Nine cables pass through the hub of a robot arm and must be separable there. Design the bracket that holds their feed-through connectors. Datum: the hub floor's top face, on the hub's axis, x toward the arm.

- Floor: M5 threads at x = -3, y = ±20.
- Six screw heads stand on the floor, 21 across and 14 high, on a 96 mm circle at 0°, 60° and so on.
- Nine connectors with M16 x 1.5 threads and 18 mm hexagons, axes along x. The cables leave through a 60 mm hole centred at z = 51. The plugs reach 42 mm behind the bracket's rear face and 46 mm ahead of it.
- The hub is 186 mm wide inside and 130 mm high.

Plugs are pushed and pulled by hand from above, say 50 N each. The space is dry and closed. Quantity: 200 a year.

An L-shaped sheet does it: a foot on the floor and an upright wall across the cables' path. It is laser-cut from 4 mm S235 and bent once, with a 4 mm inside radius.

The connectors form a 3 x 3 grid centred at z = 51, level with the exit hole, so the cables run nearly straight. A pitch of 22 mm leaves about 1 mm between the hexagons' corners and 6 mm of steel between the threads. The M16 threads are cut into the sheet itself, so that no nut has to be held behind the wall in the narrow hub.

Width is settled by the screw heads on the floor. At 68 mm the wall passes the nearest head by 0.5 mm and still leaves 4 mm beside the outer threads. A height of 85 mm leaves the same 4 mm above the top row.

The foot points away from the arm and has two 5.5 mm holes, which a key reaches from above before the connectors go in.

The part in FreeCAD (millimetres):

```python
"""Hub bracket."""

import math

import FreeCAD as App
import Part
from FreeCAD import Vector


def both_sides(x, y):
    return [(x, -y), (x, y)]


LINK_1_Z = 704
CLEAR = {3: 3.4, 4: 4.5, 5: 5.5, 6: 6.6, 8: 9, 10: 11, 12: 13.5, 14: 15.5}
BULKHEAD_THREAD = 16
BULKHEAD_SHEET = 4
BULKHEAD_STEP = 22
DRUM_Z = 633
SEAT_T = 20
BRACKET_TOE, BRACKET_X, BRACKET_W, BRACKET_H, BRACKET_SCREWS = -12, 16, 68, 85, both_sides(-3, 20)  # for the connectors in the hub
BRACKET_Z = DRUM_Z + SEAT_T
HUB_SOCKETS = [(BRACKET_X - BULKHEAD_SHEET, j * BULKHEAD_STEP, LINK_1_Z - BRACKET_Z + k * BULKHEAD_STEP) for k in (-1, 0, 1) for j in (-1, 0, 1)]
UP = Vector(0, 0, 1)
FORE = Vector(1, 0, 0)


def level(points, z):
    return [(x, y, z) for x, y in points]


def drilled(shape, points, way, d, depth):
    return shape.cut([Part.makeCylinder(d / 2, depth, Vector(*p), way) for p in points])


def rounded(points, radius):
    """The edges of an open path with an arc at each bend."""
    edges = []
    start = points[0]
    for a, p, b in zip(points, points[1:], points[2:]):
        u = (a - p).normalize()
        v = (b - p).normalize()
        half = u.getAngle(v) / 2
        reach = radius / math.tan(half)
        middle = p + (u + v).normalize() * (radius / math.sin(half) - radius)
        edges.append(Part.LineSegment(start, p + u * reach).toShape())
        edges.append(Part.Arc(p + u * reach, middle, p + v * reach).toShape())
        start = p + v * reach
    edges.append(Part.LineSegment(start, points[-1]).toShape())
    return edges


def bent_section(path, y, t, r):
    """The section of a bent sheet: path is its outside and turns left at each bend, r the inside radius."""
    outer = [Vector(x, y, z) for x, z in path]
    normals = [Vector(0, -1, 0).cross((b - a).normalize()) for a, b in zip(outer, outer[1:])]
    pairs = zip(normals[:1] + normals, normals + normals[-1:])
    inner = [p + (m + n) * (t / (1 + m.dot(n))) for p, (m, n) in zip(outer, pairs)]
    edges = rounded(outer, r + t)
    edges.append(Part.LineSegment(outer[-1], inner[-1]).toShape())
    edges += rounded(inner[::-1], r)
    edges.append(Part.LineSegment(inner[0], outer[0]).toShape())
    return Part.Face(Part.Wire(edges))


BRACKET_PATH = [(BRACKET_TOE, 0), (BRACKET_X, 0), (BRACKET_X, BRACKET_H)]

part = bent_section(BRACKET_PATH, -BRACKET_W / 2, BULKHEAD_SHEET, BULKHEAD_SHEET).extrude(Vector(0, BRACKET_W, 0))
part = drilled(part, level(BRACKET_SCREWS, 0), UP, CLEAR[5], BULKHEAD_SHEET)
part = drilled(part, HUB_SOCKETS, FORE, BULKHEAD_THREAD, BULKHEAD_SHEET)

result = part
Part.show(result)
```
